- The roof of a 7-inch quadcopter: it ties the pillars together and carries the battery.
- Datum: craft centre, x to the rear, in mm.
- Eight M3 pillars, 5 mm across, at (±29.5, ±12) and (±69.5, ±12), screwed from above.
- Two camera cheeks, 2 mm thick, push tabs up into the plate at x = -62 and -37, y = ±12.1. The tabs are 5 mm long and 2 mm high, and reach 1.8 mm into the plate, as the cheeks end 0.2 mm below it.
- The camera's pivot is at x = -57, 10.1 mm below the plate. Its lens looks forward and tilts up by at least 35°.
- The battery, up to 0.6 kg, lies over the centre on a rubber pad. A strap passes through the plate, and at full throttle the battery presses with 44 N.
- 5,000 a year; low weight matters, as this is the highest plate. Used outdoors.

With 44 N spread over the 59 mm between the inner pillars, the bending moment is 44 × 59 / 8 = 325 N mm. Carbon and epoxy sheet of 2 mm carries that even when cut into a lattice. About 20 mm of width is left at the middle, so the stress is 325 / (20 × 2² / 6) = 24 MPa.

The plate widens to about 45 mm under the battery. The two large windows beside the centre spine let the strap through, and the others save weight. At the nose a round-ended fork, about 16 mm wide, opens from x = -59 forward so that the lens can look up.

Four tab slots of 5.25 x 2.25 mm have 1.5 mm dog-bone corners, because the plate is routed with a round cutter. The 0.3 mm edge break is on top, where strap and hands touch, so the plate is cut in one set-up. The strap also bends round the lower edges of its windows, so these must be tumbled before use.

CAD program (CadQuery, mm):

```python
"""Top plate."""

import math

import cadquery as cq

TOP_T = 2.0  # top and side plates
EDGE_BREAK = 0.3  # on top; all other edges are tumbled
M3_CLEAR = 3.2
M3_MOUTH_D = M3_CLEAR + 2 * EDGE_BREAK
STANDOFF_Y, STANDOFF_X, BAY_L = 12.0, 29.5, 40.0
END_X = STANDOFF_X + BAY_L
BAY_X = STANDOFF_X + BAY_L / 2  # the middle of the camera cheeks is at x = -BAY_X
BODY_Y = 15.5  # half width of nose and tail
TAB_L, TAB_PITCH, TAB_PLAY, DOG_BONE_D = 5.0, 25.0, 0.25, 1.5
FRONT_TAB_X, REAR_TAB_X = -BAY_X - TAB_PITCH / 2, -BAY_X + TAB_PITCH / 2
WINGS = [(-15.3, 20.5, 5), (-2, 17.2, 38), (15.2, 22.8, 5)]  # where the battery lies
TOP_OUTLINE = [
    (-59, 7.6, 7.4), (-73.2, 8.6, 3.3), (-73.2, BODY_Y, 3.3),  # camera fork
    (-29, BODY_Y, 65), *WINGS, (29, BODY_Y, 35),
    (72.7, BODY_Y, 3.3), (74, 7.5, 2), (64.3, 0, 2.5),  # swallow tail
]
HEART_WINDOW = [(-51, 0, 15), (-52.2, 6, 2), (-48, 8, 2.5), (-34.5, 0, 2)]
FRONT_WINDOW = [(-26, 4, 1), (-7.5, 4, 1), (-20, 12.6, 1)]
STRAP_WINDOW = [(-10.7, 13, 1), (-1, 4.3, 5), (13, 4.3, 6), (22.8, 12, 1.2), (15.5, 16.6, 1.5), (3, 12.6, 50)]
CENTRE_WINDOW = [(16.8, 0, 1), (25.3, 5.4, 2.5), (44, 0, 1.6)]
REAR_WINDOW = [(34.5, 9.6, 1), (44.5, 3.9, 6), (58.5, 3.9, 2), (63.3, 9.6, 1.2)]
CAMERA_W, CAMERA_PLAY = 22.0, 0.2  # mini FPV camera, between the cheeks
SIDE_Y = (CAMERA_W + CAMERA_PLAY + TOP_T) / 2


def mirrored(corners):
    """The same corners on the other side of the centre line."""
    return [(x, -y, r) for x, y, r in reversed(corners)]


def symmetric(half):
    """All corners of an outline, from those of one half."""
    return half + mirrored([corner for corner in half if corner[1]])


def pairs(*places):
    """Each place (x, y), left and right."""
    return [(x, side * y) for x, y in places for side in (1, -1)]


def profile(corners):
    """A closed outline with each corner rounded to its radius."""
    points = [cq.Vector(x, y) for x, y, r in corners]
    outline = cq.Workplane("XY")
    for i, (x, y, r) in enumerate(corners):
        point = points[i]
        back = (points[i - 1] - point).normalized()
        ahead = (points[(i + 1) % len(points)] - point).normalized()
        half_angle = back.getAngle(ahead) / 2
        reach = r / math.tan(half_angle)
        start, end = point + back * reach, point + ahead * reach
        middle = point + (back + ahead).normalized() * (r / math.sin(half_angle) - r)
        outline = outline.lineTo(start.x, start.y) if i else outline.moveTo(start.x, start.y)
        outline = outline.threePointArc((middle.x, middle.y), (end.x, end.y))
    return outline.close()


def tab_slot():
    """A slot for one tab, with its four corners relieved."""
    x, y = (TAB_L + TAB_PLAY) / 2, (TOP_T + TAB_PLAY) / 2
    d, r = DOG_BONE_D, DOG_BONE_D / 2
    return (
        cq.Workplane("XY")
        .moveTo(-x, -y)
        .threePointArc((-x + r, -y - r), (-x + d, -y))
        .lineTo(x - d, -y)
        .threePointArc((x - r, -y - r), (x, -y))
        .lineTo(x, y)
        .threePointArc((x - r, y + r), (x - d, y))
        .lineTo(-x + d, y)
        .threePointArc((-x + r, y + r), (-x, y))
        .close()
    )


def battery_windows():
    """The lattice of the top plate and the pad."""
    sides = [FRONT_WINDOW, STRAP_WINDOW, REAR_WINDOW]
    return [profile(corners) for corners in [symmetric(CENTRE_WINDOW), *sides, *map(mirrored, sides)]]


FRONT_STANDOFFS = pairs((-END_X, STANDOFF_Y), (-STANDOFF_X, STANDOFF_Y))
REAR_STANDOFFS = pairs((STANDOFF_X, STANDOFF_Y), (END_X, STANDOFF_Y))
TOP_TABS = pairs((FRONT_TAB_X, SIDE_Y), (REAR_TAB_X, SIDE_Y))

plate = profile(symmetric(TOP_OUTLINE)).extrude(TOP_T)
for window in [profile(symmetric(HEART_WINDOW)), *battery_windows()]:
    plate = plate.cut(window.extrude(TOP_T))
plate = plate.faces(">Z").edges().chamfer(EDGE_BREAK)

slot = tab_slot().extrude(TOP_T)
for x, y in TOP_TABS:
    plate = plate.cut(slot.translate((x, y, 0)))

result = (
    plate.faces(">Z")
    .workplane(origin=(0, 0, TOP_T))
    .pushPoints(FRONT_STANDOFFS + REAR_STANDOFFS)
    .cskHole(M3_CLEAR, M3_MOUTH_D, 90)
)
```
